Two arms carry the lid of an outdoor delivery robot from pivots hidden under its roof. Design the arm; we need 40 a year.

Take the pivot as datum, forward and up positive, in mm. The pivot is a 6 mm shoulder screw in a fork with a 7 mm gap. The lid's block takes two M5 screws, at 171 forward, 60 up and at 125 forward, 52 up. A gas spring's crank pin, with an M5 thread, screws into the arm 40 from the pivot, 80° below the forward horizontal with the lid shut.

The roof lies about 39 up. The arm may pass it only between 47 and 103 forward, through a slot 14 wide, over the whole 80° of opening.

The lid's weight puts 3.8 N m on each arm, and the spring pushes with about 120 N. Rain reaches the upper half.

The arm has to get round the roof's edge and still swing 80° through a 56 mm slot. A straight bar would sweep far more than that. I make the middle of the arm an arc of 73 mm radius about the pivot itself, from 80° below the horizontal to 30° above. As the lid opens, this arc slides through the slot along its own line. A short neck then runs forward over the roof to the lid's screws.

It is flat, so it is laser cut from 6 mm stainless 304, which stands rain without paint that would rub off in the slot. The thickness leaves 0.5 mm on each side in the fork and gives the crank pin 6 mm of M5 thread. The pivot is reamed to 6 mm.

At 18 mm wide, the bending stress is 3.8 N m over 324 mm³, or 12 MPa. The width also leaves 6 mm of metal beside each 5.5 mm screw hole.

The part in build123d (millimetres):

```python
"""Hinge arm. A swan neck, which reaches round the roof's edge to the lid.

Drawn in side view with the lid shut: x runs rearward and y up, and the pivot lies at (283, 662), not at the origin.
"""

import math
from build123d import *

HINGE = (283, 662)
ARM_T = 6
ARM_W = 18
ARM_R = 73
ARM_FROM = -80
ARM_TO = 30
ARM_SCREWS = ((112, 722), (158, 714))
ARM_KNEE = (184, 711.5)
CRANK_R = 40
CLEAR = {3: 3.4, 4: 4.5, 5: 5.5, 6: 6.6}


def polar(r, degrees):
    return r * math.cos(math.radians(degrees)), r * math.sin(math.radians(degrees))


def from_hinge(r, degrees):
    """A point about the lid's hinge in side view; 0 degrees points to the nose, 90 up."""
    y, z = polar(r, 180 - degrees)
    return HINGE[0] + y, HINGE[1] + z


CRANK = from_hinge(CRANK_R, ARM_FROM)
ARM_PIVOT_HOLE = 6

elbow, neck = from_hinge(ARM_R, ARM_FROM), from_hinge(ARM_R, ARM_TO)
with BuildPart() as arm:
    with BuildSketch():
        SlotArc(Edge.make_three_point_arc(elbow, from_hinge(ARM_R, 0), neck), ARM_W)
        for a, b in ((HINGE, elbow), (neck, ARM_KNEE), (ARM_KNEE, ARM_SCREWS[1]), ARM_SCREWS):
            SlotCenterPoint(((a[0] + b[0]) / 2, (a[1] + b[1]) / 2), b, ARM_W)
        for places, d in (([HINGE], ARM_PIVOT_HOLE), ([CRANK], 5), (ARM_SCREWS, CLEAR[5])):
            with Locations(*places):
                Circle(d / 2, mode=Mode.SUBTRACT)
    extrude(amount=ARM_T)

result = arm.part
```
